This is the load-bearing core of a child-sized robot's upper body, hidden by plastic shells. It joins legs, neck, arms, computer and back shell. 2,000 a year, indoors.

Datum: floor level on the neck's vertical axis; y rearward.
- Legs: two 54 mm square flanges at x ±66, top at z 542, four M5 on a 40 mm square each.
- Neck plate: 116 mm wide, from y 54 forward to y −42; rests at z 739; M4 at x −40, 0, 40, y 45.
- Arm brackets: bear at x ±88; M4 at (y, z) 14.0, 736.9 and 4.5, 729.5.
- Back shell: bears at y 34; M4 at x ±46, z 604 and 700.
- Computer: in front, the back of its board at y 24; M3 at x ±46, z 621 and 683.
- Cable looms rise at x ±22, y 0, through grommets for 22 mm holes; others pass from back to front behind the computer.
- Shell screw columns, 14 mm across, cross at x ±72, z 574, and at x ±70, z 770.
- The head swings down to z 769.
- Worst push: 28 N at z 750.

All the neighbours meet on a few planes, so one folded sheet can carry them. A web at y 34 takes the computer in front and the back shell behind. From it I bend a hip flange for the legs, a shelf for the neck plate, and two cheeks for the arms. One part then sets every position, with no welding.

The material is 2.66 mm DC01, laser-cut, bent and zinc plated. A window of 64 × 124 mm in the web lets cables through. The section is weakest at the window's lower corners, beside the holes for the shell screws. There the push gives 28 N × 172 mm / 97 mm³ = 50 MPa, so the sheet is chosen for stiffness, not strength.

Nuts and standoffs are clinched into the sheet, since most screws are driven from the outside with the inner side hard to reach. Tie holes beside the hip grommets hold the looms. The cheeks and the web end at z 760, below the head's swing and 3 mm under the upper screw columns.

The part in CadQuery (millimetres):

```python
"""Torso frame."""

import math
import cadquery as cq

SIDES = (1, -1)  # the robot's left (+x), then its right


def paired(*points):
    """Each point and its mirror image across the middle plane."""
    return [(s * p[0], *p[1:]) for p in points for s in SIDES]


def corners(across, along, at=(0, 0)):
    """The corners of a level rectangle."""
    return [(at[0] + i * across / 2, at[1] + k * along / 2) for i in SIDES for k in SIDES]


FRAME_SHEET = 2.66
BEND_R = 2
LEG_X = 66
SHOULDER_Z = 745
FOREARM_ANGLE = 52
CLEAR = {3: 3.4, 4: 4.5, 5: 5.5}
CLINCH_HOLE = {3: 4.2, 4: 5.4, 5: 6.4}
TIE_D = 4
LEG_FLANGE = 54
LEG_BOLTS = 40
FRAME_Z, FRAME_Y, FRAME_X, NECK_Z = 542, 34, 88, 739
HIP_PORTS, HIP_PORT_D = paired((22, 0)), 22  # they pass the looms with their plugs
SHELF_WIDTH, SHELF_BACK, CHEEK_TOP, CHEEK_HEIGHT, CHEEK_FRONT = 112, 54, 760, 42, -14
SHELF_SCREWS = [(x, 45) for x in (-40, 0, 40)]
BRACKET_BOLTS = [(15, s * 6) for s in SIDES]
TORSO_SCREWS = paired((72, 574))
BACK_MOUNTS = paired((46, 604), (46, 700))
HOST_Z = 652
HOST_HOLES = (92, 62)
FRAME_WINDOW = (64, 124)
HOST_SCREWS = corners(*HOST_HOLES, at=(0, HOST_Z))


def folded_angle(profile, outer, inner, width):
    """A strip with one square bend, its profile in the YZ plane and its width centred on the middle plane."""
    return (
        cq.Workplane("YZ", origin=(-width / 2, 0, 0))
        .polyline(profile)
        .close()
        .extrude(width)
        .edges(cq.selectors.NearestToPointSelector((0, *outer)))
        .fillet(BEND_R + FRAME_SHEET)
        .edges(cq.selectors.NearestToPointSelector((0, *inner)))
        .fillet(BEND_R)
    )


def shoulder_bolts():
    a = math.radians(FOREARM_ANGLE)
    return [
        (y * math.cos(a) + z * math.sin(a), SHOULDER_Z - y * math.sin(a) + z * math.cos(a))
        for y, z in BRACKET_BOLTS
    ]


back, waist, hips = FRAME_Y, FRAME_X - 5, 2 * LEG_X + LEG_FLANGE
shelf, top = NECK_Z - FRAME_SHEET, CHEEK_TOP
back_inside = back - FRAME_SHEET

# Cheeks, folded forward from the back
cheek_depth = back - CHEEK_FRONT
cheeks = (
    cq.Workplane("XY", origin=(0, back - cheek_depth / 2, top - CHEEK_HEIGHT / 2))
    .box(2 * FRAME_X, cheek_depth, CHEEK_HEIGHT)
    .edges("|Z and >Y")
    .fillet(BEND_R + FRAME_SHEET)
)
between_cheeks = (
    cq.Workplane("XY", origin=(0, back_inside - cheek_depth / 2, top - CHEEK_HEIGHT / 2))
    .box(2 * (FRAME_X - FRAME_SHEET), cheek_depth, CHEEK_HEIGHT + 2)
    .edges("|Z and >Y")
    .fillet(BEND_R)
)
cheeks = cheeks.cut(between_cheeks)

# Back plate with its window
plate_bottom = FRAME_Z + 6
plate = (
    cq.Workplane("XZ", origin=(0, back, (plate_bottom + top) / 2))
    .rect(2 * waist, top - plate_bottom)
    .extrude(FRAME_SHEET)
)
window = (
    cq.Workplane("XY", origin=(0, back, HOST_Z - 14))
    .box(FRAME_WINDOW[0], 20, FRAME_WINDOW[1])
    .edges("|Y")
    .fillet(10)
)
notch = cq.Workplane("XY", origin=(0, back, shelf - 5)).box(
    SHELF_WIDTH + 6, 10, 40, centered=(True, True, False)
)

# Neck shelf, folded backward
neck_shelf = folded_angle(
    [
        (back, shelf - 8),
        (back, shelf),
        (SHELF_BACK, shelf),
        (SHELF_BACK, NECK_Z),
        (back_inside, NECK_Z),
        (back_inside, shelf - 8),
    ],
    outer=(back_inside, NECK_Z),
    inner=(back, shelf),
    width=SHELF_WIDTH,
)

# Hip flange, folded forward
hip_flange = folded_angle(
    [
        (-LEG_FLANGE / 2, FRAME_Z),
        (back, FRAME_Z),
        (back, FRAME_Z + 14),
        (back_inside, FRAME_Z + 14),
        (back_inside, FRAME_Z + FRAME_SHEET),
        (-LEG_FLANGE / 2, FRAME_Z + FRAME_SHEET),
    ],
    outer=(back, FRAME_Z),
    inner=(back_inside, FRAME_Z + FRAME_SHEET),
    width=hips,
)

frame = cheeks.union(plate).cut(window).cut(notch).union(neck_shelf).union(hip_flange)


def cut_through(body, plane, origin, spots, d, reach=5):
    """Holes through whatever lies within reach on either side of the plane."""
    start = cq.Workplane(plane, origin=origin).workplane(offset=-reach)
    return body.cut(start.pushPoints(spots).circle(d / 2).extrude(2 * reach))


leg_bolts = [p for s in SIDES for p in corners(LEG_BOLTS, LEG_BOLTS, (s * LEG_X, 0))]
ties = corners(2 * HIP_PORTS[0][0], HIP_PORT_D + 14)

frame = cut_through(frame, "XY", (0, 0, FRAME_Z), leg_bolts, CLEAR[5])
frame = cut_through(frame, "XY", (0, 0, FRAME_Z), HIP_PORTS, HIP_PORT_D)
frame = cut_through(frame, "XY", (0, 0, FRAME_Z), ties, TIE_D)
frame = cut_through(frame, "XY", (0, 0, NECK_Z), SHELF_SCREWS, CLEAR[4])
frame = cut_through(frame, "YZ", (0, 0, 0), shoulder_bolts(), CLINCH_HOLE[4], reach=FRAME_X + 5)
frame = cut_through(frame, "XZ", (0, back, 0), BACK_MOUNTS, CLINCH_HOLE[4])
frame = cut_through(frame, "XZ", (0, back, 0), HOST_SCREWS, CLINCH_HOLE[3])
frame = cut_through(frame, "XZ", (0, back, 0), TORSO_SCREWS, 16)

result = frame
```
